A robot arm stands on a plate inside a cabinet and comes up through the cabinet's deck. This part joins the arm's first joint to the plate. Heights are from the plate's top.

- Plate: M8 threads at 45° on a 140 mm circle, and two 8 mm pins standing on the same circle at 0° and 180°. The arm must return to the same place after removal.
- Joint: a spigot 104 mm across and 16 long, under a 120 mm ring whose underside is at 55. It has twelve radial M5 threads, 8 mm below the ring and the first at 15°, and a 3 mm pin at radius 56, at 0°.
- Deck: from 27 to 30 high, with a 130 mm hole. A rubber lip seals on a smooth 120 mm cylinder up to 33.
- Leads pass up the middle.
- Load: 200 N m of tilt, and as much twist.
- 100 a year.

The part is round but for its holes, so it is turned from thick 6061 tube.

A 160 mm flange, 12 mm thick, takes the four M8 screws. Their heads end at 20 mm, under the deck. Above it a plain 120 mm cylinder carries the seal and meets the joint's ring flush. The spigot's bore is 17 mm deep, so that the ring seats before the spigot bottoms. The wall there is 8 mm; 200 N m on about 74,000 mm³ is under 3 MPa before the screw holes. Below, a 98 mm bore leaves room for the leads.

Two round holes on two pins would fight over any error in their spacing. So one pin enters an 8.02 mm hole and places the arm. The other enters a slot 10 mm long that points at the hole, and only sets the angle. Both are cut in one set-up on the mill.

CAD program (CadQuery, mm):

```python
"""Foot. One dowel enters a hole and places the arm; the other enters a slot that points at the hole, and only clocks it."""

from math import cos, radians, sin
import cadquery as cq

CLEARANCE = {3: 3.4, 4: 4.5, 5: 5.5, 6: 6.6, 8: 9.0, 10: 11.0, 16: 17.0}
SUNK_HEAD = 2.24  # ISO 10642 head, in thread diameters
LEAD_IN = 0.5
PIN_FIT = 0.02  # a hole for a ground pin is so much under size to hold it, or over size to let it slide
TUBE = 40
RAIL_Z = 600
ARM_PLATE = (200, 260, 20)
ARM_PLATE_TOP = RAIL_Z + TUBE / 2 + ARM_PLATE[2]
SHOULDER_Z = 765


class Joint:
    """What both joint sizes share. z is the axis, the output points to -z and the side port to +x."""

    seam_gap, flange_ring = 1.2, 2.8
    dowel_d = 3

    def __init__(self):
        self.out = -self.face + self.seam_gap + self.flange_ring
        self.dowel_r = (self.seam_d + self.spigot_d) / 4


class Large(Joint):
    """Base, shoulder and elbow: strain wave gear size 25."""

    seam_d, face = 120, -66
    spigot_d, spigot_l, port_screw, port_screws = 104, 16, 5, 12


LARGE = Large()
FOOT_D, FOOT_T, FOOT_PCD, FOOT_BORE = 160, 12, 140, 98  # under the deck
FOOT_DOWEL_D, FOOT_SLOT = 8, 10


def polar(r, angle):
    return (r * cos(radians(angle)), r * sin(radians(angle)))


def circle_of(pcd, count, start=None):
    """A bolt circle; it straddles the x axis unless a start is given."""
    return [polar(pcd / 2, (180 / count if start is None else start) + k * 360 / count) for k in range(count)]


SCREW_SUNK = 0.3


def port_screw_hole(j, z):
    """A countersunk hole along +x, from inside the bore to just outside the seam."""
    drill = CLEARANCE[j.port_screw] / 2
    mouth = SUNK_HEAD * j.port_screw / 2 + SCREW_SUNK + LEAD_IN
    inside, outside = j.spigot_d / 2 - 1, j.seam_d / 2 + LEAD_IN
    return (
        cq.Workplane("XZ", origin=(0, 0, z))
        .polyline([(inside, 0), (inside, drill), (outside - mouth + drill, drill), (outside, mouth), (outside, 0)])
        .close()
        .revolve(360, (0, 0, 0), (1, 0, 0))
    )


FOOT_H = SHOULDER_Z - LARGE.out - ARM_PLATE_TOP
FOOT_SCREWS, FOOT_DOWELS = circle_of(FOOT_PCD, 4), circle_of(FOOT_PCD, 2, start=0)

j, bore = LARGE, FOOT_BORE / 2
rim, seam, spigot = FOOT_D / 2, j.seam_d / 2, j.spigot_d / 2
seat_z = FOOT_H - j.spigot_l - 1
outline = [
    (bore, 1), (bore + 1, 0),
    (rim - 1, 0), (rim, 1),
    (rim, FOOT_T - 1), (rim - 1, FOOT_T),
    (seam + 1.5, FOOT_T), (seam, FOOT_T + 1.5),
    (seam, FOOT_H),
    (spigot + LEAD_IN, FOOT_H), (spigot, FOOT_H - LEAD_IN),
    (spigot, seat_z), (bore, seat_z),
]
part = cq.Workplane("XZ").polyline(outline).close().revolve(360, (0, 0, 0), (0, 1, 0))

# the port
screw_hole = port_screw_hole(j, FOOT_H - j.spigot_l / 2)
for k in range(j.port_screws):
    part = part.cut(screw_hole.rotate((0, 0, 0), (0, 0, 1), (k + 0.5) * 360 / j.port_screws))
part = part.cut(cq.Workplane("XY", origin=(j.dowel_r, 0, FOOT_H)).circle((j.dowel_d + PIN_FIT) / 2).extrude(-7))

# the flange
part = part.cut(cq.Workplane("XY").pushPoints(FOOT_SCREWS).circle(CLEARANCE[8] / 2).extrude(FOOT_T))
part = part.cut(cq.Workplane("XY").pushPoints(FOOT_DOWELS[:1]).circle((FOOT_DOWEL_D + PIN_FIT) / 2).extrude(FOOT_T))
part = part.cut(cq.Workplane("XY").pushPoints(FOOT_DOWELS[1:]).slot2D(FOOT_SLOT, FOOT_DOWEL_D + PIN_FIT).extrude(FOOT_T))

result = part
```
